Large hollow sections in a sheet metal line end in the open, on a crane's head beam and on a gantry frame. Their ends must be closed against dust and hands.

- The tubes are 200 mm square outside, with rounded corners. Two of the six ends have a 12 mm wall, four an 8 mm wall.
- One part should serve both walls.
- The closed end may stand out by 10 mm at most, and nothing may project past the tube's sides, where other parts are fitted.
- The closure must stay on for good, and stand a knock from a ladder.
- It carries no load in service.
- 60 a year; painted together with the frame.

A closure that is never opened can be welded on, so I need a flat plate with room for a seam. Pushed inside the tube it would need two sizes, for openings of 184 and 176 mm. Laid on the end it needs only one.

I make it 192 mm square. That leaves a ledge 4 mm wide all round, where the weld can lie without standing past the tube's sides. Inside, the plate still rests on 4 mm of the thinner wall and 8 mm of the thicker one, so it can't fall in while it is tacked.

At 5 mm thick it is stiff enough for a knock and keeps to half of the allowed projection. The corners are rounded 8 mm to follow the tube.

It is laser-cut from S235, with no holes and no bends, and can be nested between larger plates.

CAD program (CadQuery, mm):

```python
"""Tube cap 200."""

import cadquery as cq

HANDLER_TUBE = (200, 200, 8)

width, height, wall = HANDLER_TUBE
cap = (
    cq.Workplane("XY")
    .rect(width - wall, height - wall)
    .extrude(5)
    .edges("|Z")
    .fillet(wall)
)

result = cap
```
